Four thin signal wires, twisted to under 3 mm, leave the forearm's side and have to reach past the wrist for a future gripper. They need a self-supporting conduit.

Forearm axes: x from the elbow, y across, z outwards; the wrist bends about x = 260, y = 0.

- Start: a grommet for 6 mm at (136, 0), in a plate whose outer face is at z = 39.
- Hold: a 12 mm long snap clip for 6 mm at (161, −32, 52), in line with a run at 11° to x.
- End: near (346, 48, 68), open.
- A belt cover, its top at z = 61 and its screw heads up to 63, lies between clip and end.
- The folded upper arm comes close behind: stay in front of x = 125.

The tool sometimes brushes the free end. It must give way under a few newtons and spring back. Steam, wiping. 60 a year.

The conduit must keep its shape over some 200 mm without support, yet yield when brushed. Steel tube would stay bent. I take nylon tube, 6 mm outside and 4 mm inside, cut to length and bent warm so that it keeps its set.

It comes straight out of the grommet and turns in two bends of 12 mm radius, which keep the loop's outside at x = 128. A straight run at z = 52 follows for the clip. Two bends of 45 mm then lift the tube to z = 68. There its underside clears the belt cover's top by 4 mm; on the rise it passes the cover's edge more closely. A last bend of 100 mm leads to the open end.

From the clip to the end are about 205 mm. With a modulus of 1,500 MPa, 1 N at the tip moves it by 205³ / (3 x 1,500 x 51) = 38 mm, so a passing tool pushes it aside easily.

CAD program (FreeCAD, mm):

```python
"""Lead tube. Stiff nylon tube, set to shape hot; it carries the hand lead clear over the bend belt's cover."""

import math
import FreeCAD as App
import Part
from FreeCAD import Vector

GROMMET_AT = (136, 0)
LEAD_TUBE = (6, 4)
LEAD_Z = 52
LEAD_TOP = 68
LEAD_PATH = [(*GROMMET_AT, 32), (*GROMMET_AT, LEAD_Z), (127, -39, LEAD_Z), (182, -28, LEAD_Z), (212, -20, LEAD_TOP), (294, 27, LEAD_TOP), (346, 48, LEAD_TOP)]
LEAD_BENDS = [12, 12, 45, 45, 100]


def lead_line():
    """The centre line of the hand lead's tube: straights and bends in turn."""
    corners, edges = [Vector(*at) for at in LEAD_PATH], []
    last = corners[0]
    for corner, onward, r in zip(corners[1:], corners[2:], LEAD_BENDS):
        before, after = (corner - last).normalize(), (onward - corner).normalize()
        half = before.getAngle(after) / 2
        reach = r * math.tan(half)
        start, end = corner - before * reach, corner + after * reach
        middle = corner + (after - before).normalize() * (r / math.cos(half) - r)
        edges += [Part.LineSegment(last, start).toShape(), Part.Arc(start, middle, end).toShape()]
        last = end
    return Part.Wire([*edges, Part.LineSegment(last, corners[-1]).toShape()])


def rod(d):
    """A solid round rod along the lead's centre line."""
    profile = Part.Wire([Part.makeCircle(d / 2, Vector(*LEAD_PATH[0]))])
    return lead_line().makePipeShell([profile], True, False)


result = rod(LEAD_TUBE[0]).cut(rod(LEAD_TUBE[1]))
Part.show(result)
```
